This part joins a customer's gripper to the lower end of a robot's hollow lifting shaft, and must let a 6 mm hose or cable through, or carry vacuum from the shaft itself. The shaft is 20 mm outside with a 14 mm bore, and 7 mm above its end face two M4 threads go through the wall at 30° and 150°, where the bore is widened to 14.6 mm for 5 mm. Gripper and part weigh up to 6 kg and are turned with up to 10 N m; a runaway that ends at the bottom of the stroke pulls them off the shaft with about 2.9 kN. We make 800 robots a year, used indoors, and each takes one.

A spigot 20 mm long fits the 14 mm bore with 0.03 mm of play, and a 24 mm shoulder seats on the shaft's end. Cone-point M4 screws in the shaft's threads enter two dimples 1.3 mm deep. An 11 × 1.5 mm O-ring, 16 mm up and so above the screw holes, is squeezed into 1.2 mm and seals the joint for vacuum. The 8 mm bore clears a 6 mm hose.

Below the shoulder a 15 mm neck, 9.5 mm long, gives a split clamp its seat. Three 24 mm ribs under the neck keep the clamp from dropping off. The end is domed.

All of it is round but the dimples, so it is turned from free-cutting steel and blackened. The weak spot is the dimples. Turning puts 10 / (2 × 0.0064) = 780 N on each, which they bear, but 2,900 N over two cones of about 2.46 mm² each is some 590 MPa, above this steel's yield. A runaway may dent them, so the fitting is checked afterwards, and the joint is to be tested.

The part in build123d (millimetres):

```python
"""Tool fitting. Its clear bore passes a hose or a cable; sealed in the shaft above its set screws, it also carries air or vacuum itself."""

import math
from build123d import *

DRAFT = 1.2
FIT = 0.03  # comes off each spigot
SHAFT_BORE = 14
TOOL_D, TOOL_BAND, TOOL_NECK, TOOL_L, TOOL_BORE = 24, 7.5, (15, 12, 21.5), 31.5, 8  # the neck: diameter, from and to under the shaft's end
TOOL_RIBS, TOOL_RIB, TOOL_RIB_R, TOOL_GROOVE, TOOL_DOME = 3, 1.6, 0.7, (21, 1.1), 18
TOOL_SPIGOT = 20
TOOL_RING_GROOVE = (11.6, 2)
TOOL_RING_Z = 16
TOOL_SCREW, TOOL_SCREWS, TOOL_SCREW_Z, TOOL_DIMPLE, CONE_POINT = (4, 4), (30, 150), 7, 1.3, 31  # ISO 4027, in the shaft's two threads


def lean(length, angle=DRAFT):
    return length * math.tan(math.radians(angle))


def outline(points, plane=Plane.XY, radius=0):
    """A closed sketch through the points, its corners rounded."""
    with BuildSketch(plane, mode=Mode.PRIVATE) as sketch:
        area = sum(a[0] * b[1] - a[1] * b[0] for a, b in zip(points, points[1:] + points[:1]))
        Polygon(*(points if area > 0 else points[::-1]), align=None)
        if radius:
            fillet(sketch.vertices(), radius)
    return sketch.sketch


def half_section(points):
    """The sketch of a turned shape: (radius, z) round its half section."""
    return outline(points, Plane.XZ)


def turned(points):
    with BuildPart(mode=Mode.PRIVATE) as body:
        revolve(half_section(points), Axis.Z)
    return body.part


def tube(outer, bore, z0, z1):
    return turned([(bore / 2, z0), (outer / 2, z0), (outer / 2, z1), (bore / 2, z1)])


def radial(angle):
    """A turn that points z outward at this angle."""
    return Rot(0, 0, angle) * Rot(0, 90, 0)


def tool_ribs():
    """The upper and the lower face of each rib."""
    tops = [-TOOL_NECK[2] - k * (TOOL_RIB + TOOL_GROOVE[1]) for k in range(TOOL_RIBS)]
    return [(z, z - TOOL_RIB) for z in tops]


def tool_dimples():
    """Where the tips of the fitting's set screws lie; z points outward."""
    return [Pos(0, 0, TOOL_SCREW_Z) * radial(angle) * Pos(0, 0, (SHAFT_BORE - FIT) / 2 - TOOL_DIMPLE) for angle in TOOL_SCREWS]


def cone_point(d, length):
    return turned([(0, 0), (d / 2, lean(d / 2, CONE_POINT)), (d / 2, length), (0, length)])


r, bore, rim, root, neck, low = (SHAFT_BORE - FIT) / 2, TOOL_BORE / 2, TOOL_D / 2, TOOL_GROOVE[0] / 2, TOOL_NECK[0] / 2, tool_ribs()[-1][1]
ribs = [point for top, under in tool_ribs() for point in ((root, top), (rim, top), (rim, under), (root, under))]
with BuildPart() as fitting:
    with BuildSketch(Plane.XZ) as section:
        with BuildLine():
            Polyline((bore, -TOOL_L), (bore, TOOL_SPIGOT), (r - 1, TOOL_SPIGOT), (r, TOOL_SPIGOT - 1), (r, 0), (rim, 0), (rim, -TOOL_BAND), (neck, -TOOL_NECK[1]), (neck, -TOOL_NECK[2]), *ribs[1:])
            RadiusArc((root, low), (bore, -TOOL_L), TOOL_DOME)
        make_face()
        fillet([v for v in section.vertices() if v.X > root + 1 and v.Y < -TOOL_NECK[1]], TOOL_RIB_R)
    revolve(axis=Axis.Z)
    add(tube(TOOL_D, TOOL_RING_GROOVE[0], TOOL_RING_Z - TOOL_RING_GROOVE[1] / 2, TOOL_RING_Z + TOOL_RING_GROOVE[1] / 2), mode=Mode.SUBTRACT)
    add([place * cone_point(*TOOL_SCREW) for place in tool_dimples()], mode=Mode.SUBTRACT)

result = fitting.part
```
